Underneath a small submersible, one part carries ballast, accessories and the haul rope. Datum: x aft from mid-hull, y from the centre plane, z up from the hull axis; mm.
- Two hull end rings, inner faces at x ±111.5, have tabs 50 wide. Two #6-32 screws pass through each at y ±8, z -63, and reach 13 in.
- Two cross supports stand on it at z -58, x ±45, on 3.5 mm tapping screws at y ±22.
- Ballast pods begin at y ±55.
- The haul rope pulls 160 N astern at x 87, z -70, on a knurled #8-32 insert, 6.35 across and 10 long, pressed in.
- A sonde bracket on top takes three M5 screws from below, at (-56.5, -47.5), (-56.5, -25) and (-79, -26); 0.6 kN on one.
- Accessory clamps: tapping screws at x -77 and 39, y ±8, with spare positions.
- It scrapes over concrete and shouldn't add weight in water.

HDPE is slightly lighter than water, slides well over concrete and doesn't corrode. The part is flat, so it is milled from 10 mm sheet on a router; only the end holes need further setups.

The plate fills the space between the rings, 223 mm long, and between the pods, 110 mm wide. It narrows to 50 mm at the ends to match the ring tabs. The end screws run into the edge at mid-thickness, which leaves 3.2 mm of plastic above and below. The haul puts at most 80 N on each of the two front screws. At the rope, the insert bears on 6.35 x 10 mm: 160 / 63.5 = 2.5 MPa on average. But the rope pulls 7 mm below mid-thickness and tips the insert, so the lower rim of its hole bears up to 2.5 x (1 + 6 x 7 / 10) = 13 MPa. HDPE yields at about 25 MPa: it bears a haul, but not a lasting pull. The hole is 6.1 mm wide, 0.25 mm less than the insert; at the insert's own 6.35 mm the knurl would have nothing to bite.

Under the bracket screws, 0.6 kN on a 10 mm washer makes about 11 MPa. HDPE bears that for a knock, but it would creep under a lasting load. Rows of 2.8 mm pilot holes take tapping screws for clamps and later accessories.

The part in CadQuery (millimetres):

```python
"""Skid plate."""

import cadquery as cq

NO6 = (3.5, 0.794)
HULL_END = 102.5
RING_FLANGE = 3
DOME_FLANGE = 6
DOME_SEAT = HULL_END + RING_FLANGE
RETAINER_X = DOME_SEAT + DOME_FLANGE
SKID_TOP, SKID_T, SKID_W, SKID_NECK = -58, 10, 110, 50
SKID_BOTTOM = SKID_TOP - SKID_T
SKID_PLAN = [(-RETAINER_X, SKID_NECK / 2), (-90, SKID_NECK / 2), (-70, SKID_W / 2), (81, SKID_W / 2), (100, SKID_NECK / 2), (RETAINER_X, SKID_NECK / 2)]
SKID_SCREWS = [(-8, -63), (8, -63)]
SKID_THREAD = 15
SUPPORT_PILOT = 7.6
RELIEF_X, CLAMPS_X, CLAMP_FEET = 87, (-77, 39), (-8, 8)
RELIEF_HOLE_D = 6.1  # the knurled insert, 6.35 across, is pressed in
ACCESSORY_HOLES = [(x, y) for x in (*CLAMPS_X, -52, -44, 47, 66, RELIEF_X) for y in CLAMP_FEET] + [(-56 + 19 * k, 0) for k in range(7)]
SUPPORTS_X = (-45, 45)
SUPPORT_SCREWS = (-22, 22)
BRACKET_SCREWS = [(-56.5, -47.5), (-56.5, -25), (-79, -26)]


def both_sides(half):
    """A plan from its starboard half."""
    return [(x, -y) for x, y in half] + half[::-1]


plate = (
    cq.Workplane("XY", origin=(0, 0, SKID_BOTTOM))
    .polyline(both_sides(SKID_PLAN))
    .close()
    .extrude(SKID_T)
    .edges("|Z")
    .filter(lambda e: abs(e.Center().x) < RETAINER_X - 1)
    .fillet(8)
)

plate = (
    plate.copyWorkplane(cq.Workplane("XY", origin=(0, 0, SKID_TOP)))
    .pushPoints(ACCESSORY_HOLES)
    .hole(2.8, SKID_T)
    .pushPoints(BRACKET_SCREWS)
    .hole(5.5, SKID_T)
    .pushPoints([(RELIEF_X, 0)])
    .hole(RELIEF_HOLE_D, SKID_T)
    .pushPoints([(x, y) for x in SUPPORTS_X for y in SUPPORT_SCREWS])
    .hole(2.8, SUPPORT_PILOT)
)

end_screws = (
    cq.Workplane("YZ", origin=(RETAINER_X, 0, 0))
    .pushPoints(SKID_SCREWS)
    .circle(NO6[0] / 2)
    .extrude(-SKID_THREAD)
    .pushPoints(SKID_SCREWS)
    .circle(2.7 / 2)
    .extrude(-(SKID_THREAD + 3))
)

result = plate.cut(end_screws).cut(end_screws.mirror("YZ", (0, 0, 0)))
```
